The lift drive of a shoulder therapy chair has to move in and out to match the patient's shoulder width. It rides on a level bar on top of an upright post. The bar is wanted here, 400 a year.

Taking the post's axis as datum:
- The post ends in a flat round head, 26 mm across. The bar is fixed to it for good and points outward.
- The drive stands on a square sleeve, 60 mm long and 16.4 mm wide inside. It must slide at least 55 mm and must not turn. The post's head stops it at the inner end.
- At the outer end a cap, 20 mm square and 6 mm thick, stops the sleeve. Its countersunk screw is M5 × 16.
- A hand knob in the sleeve clamps on the bar at any point.
- Load at the post: 65 N m of bending together with 32 N m of twist.
- Cleaned with disinfectant.

The sleeve must not turn, so the bar is square. Bright 16 mm bar leaves 0.2 mm a side in the sleeve and needs no machining on its faces. Its edges are rounded to 1.5 mm.

Strength at the post: 65,000 / (16³ / 6) = 95 MPa in bending and 32,000 / (0.208 × 16³) = 38 MPa in shear, together about 115 MPa. 304 stainless yields at about 210 MPa, welds to the post and resists the cleaner. The knob may mark it, but there is no coating to break.

The length is 144 mm. From the post's axis 135 mm points outward: 13 mm over the head, 60 mm for the sleeve and 62 mm of travel. The other 9 mm runs on past the axis, still on the head, so there is room for a seam on both sides.

The outer end has an M5 thread 12 mm deep. The cap's screw enters 10 mm.

CAD program (CadQuery, mm):

```python
"""Post bar, along z. Its outer end, with the thread, is at z = 0; the post's axis crosses it at z = 135."""

import cadquery as cq

PITCH = {3: 0.5, 4: 0.7, 5: 0.8, 6: 1, 8: 1.25}  # ISO coarse threads
POST_BAR = 16
POST_BAR_R = 1.5
POST_BAR_Y = (-135, 9)


def tapped_bore(d, h):
    """A blind tapped hole from the origin along z. Blind tapped holes are drilled three pitches deeper."""
    r, depth = (d - PITCH[d]) / 2, h + 3 * PITCH[d]
    return (
        cq.Workplane("XZ")
        .polyline([(0, 0), (d / 2, 0), (d / 2, h), (r, h), (r, depth), (0, depth + 0.6 * r)])
        .close()
        .revolve(360, (0, 0), (0, 1))
    )


length = POST_BAR_Y[1] - POST_BAR_Y[0]

result = (
    cq.Workplane("XY")
    .rect(POST_BAR, POST_BAR)
    .extrude(length)
    .edges("|Z")
    .fillet(POST_BAR_R)
    .cut(tapped_bore(5, 12))
)
```
